- Each of the four M12 bolts that hold a robot arm to a welding table needs one.
- Job: keep the bolt, which touches the live table, off the arm's base plate, and locate the arm on the table.
- Stack from the top: base plate 15.9 mm, insulating sheet 9.5 mm, table 15.9 mm.
- Holes: 16.0 mm in the table; 16.0 mm in the base plate at two bolts and 16.5 mm at the others; 16.5 mm in the sheet.
- Under the bolt's head lies a steel washer, 13 x 30 x 6 mm. A nut and washer clamp from below the table.
- A soft insulating cap, 30.2 mm inside, goes over the bolt's head, the steel washer and the bush's flange, down to 0.5 mm above the base plate.
- Clamping force: 12.5 kN per bolt.
- Dry, with spatter and grinding dust near by.
- 800 a year.

The bush must insulate under 12.5 kN without creeping away, which rules out soft plastics. Phenolic laminate does both and turns cleanly from rod.

A 30 mm flange, 3 mm thick, matches the steel washer and fits inside the cap, which keeps grinding dust from bridging the flange's 3 mm rim. Between the washer's rim and a 16.5 mm hole there are 493 mm² of flange, so the pressure is 12,500 / 493 = 25 MPa.

The shank is 15.94 mm, which leaves 0.06 mm of play in the 16 mm holes. It is 37 mm long: 25.4 mm pass base plate and sheet, and the last 11.6 mm enter the table's hole as a dowel. It ends 4.3 mm short of the table's underside, so the lower washer clamps the table and never the bush. The bore of 12.5 mm clears the bolt and leaves a wall of 1.7 mm. The shank's end is chamfered to find its hole.

The model, in CadQuery:

```python
"""Isolating bush. Keeps a table bolt off the base plate, and reaches on into the table's reamed hole as a dowel."""

import cadquery as cq

BUSH = (15.94, 37, 30, 3)  # shank, its length, flange, its thickness


def isolating_bush_profile():
    shank, length, flange, t = BUSH
    r = shank / 2
    return [(6.25, -length), (r - 0.5, -length), (r, 0.5 - length), (r, 0), (flange / 2, 0), (flange / 2, t), (6.25, t)]


result = cq.Workplane("XZ").polyline(isolating_bush_profile()).close().revolve(360, (0, 0, 0), (0, 1, 0))
```
